- Closes the underside of a small switch box in a pressure washer; mains wiring inside, dripping water outside.
- Box rim: 33 x 56 mm with 5 mm corners. Datum is its centre, x across the width.
- Two 8 mm bosses at (0, ±30.8), level with the rim, with 10 mm deep holes for 2.9 mm tapping screws.
- Between rim and lid lies a 2 mm foam gasket. It seals when squeezed by a quarter to a third, and takes a set if crushed further.
- Two 3 mm wires pass at (10, -8) and (-4.5, -19); the foam grips them.
- Needed: 50,000 a year.

The foam decides this part. Driven by feel, the screws would crush it at the ears and leave it loose between them. So a 1.4 mm high sleeve stands round each screw hole and lands on the boss: the gasket stops at 1.4 mm, a squeeze of 30%, however hard the screw is driven.

The plate is 2.5 mm thick and follows the rim, with a 10 mm wide ear at each end. The wire holes are 4.5 mm for 3 mm wires, so the hard edge stays off the insulation and the foam does the sealing.

It closes a box with live contacts, which calls for flame-retardant glass-filled nylon, PA6-GF30 V0. A flat plate with two short sleeves comes out of a simple two-part injection mould.

The part in FreeCAD (millimetres):

```python
"""Hood lid."""

import FreeCAD as App
import Part
from FreeCAD import Vector

SIDES = (-1, 1)
THIN = 2.5
BOX_EAR = 2.8
BOX_GAP = 1.4
SWITCH_HOOD = dict(width=33, length=56, wires=[(10, -8), (-4.5, -19)])


def box_ears(length):
    return [(0, s * (length / 2 + BOX_EAR)) for s in SIDES]


box = SWITCH_HOOD
width, length = box["width"], box["length"]
base = -BOX_GAP - THIN
ear_points = box_ears(length)

span = length + 2 * BOX_EAR
ears = [Part.makeBox(10, span, THIN, Vector(-5, -span / 2, base))]
ears += [Part.makeCylinder(10 / 2, THIN, Vector(x, y, base)) for x, y in ear_points]

lid = Part.makeBox(width, length, THIN, Vector(-width / 2, -length / 2, base))
upright = [e for e in lid.Edges if abs(e.tangentAt(e.FirstParameter).z) > 0.9]
lid = lid.makeFillet(5, upright)
lid = lid.multiFuse(ears).removeSplitter()

# stops that set the gasket's squeeze
stops = [Part.makeCylinder(5.6 / 2, BOX_GAP, Vector(x, y, -BOX_GAP)) for x, y in ear_points]
lid = lid.multiFuse(stops).removeSplitter()

holes = [(x, y, 3.2) for x, y in ear_points] + [(x, y, 4.5) for x, y in box["wires"]]
for x, y, diameter in holes:
    lid = lid.cut(Part.makeCylinder(diameter / 2, THIN + BOX_GAP + 2, Vector(x, y, base - 1)))

result = lid
Part.show(result)
```
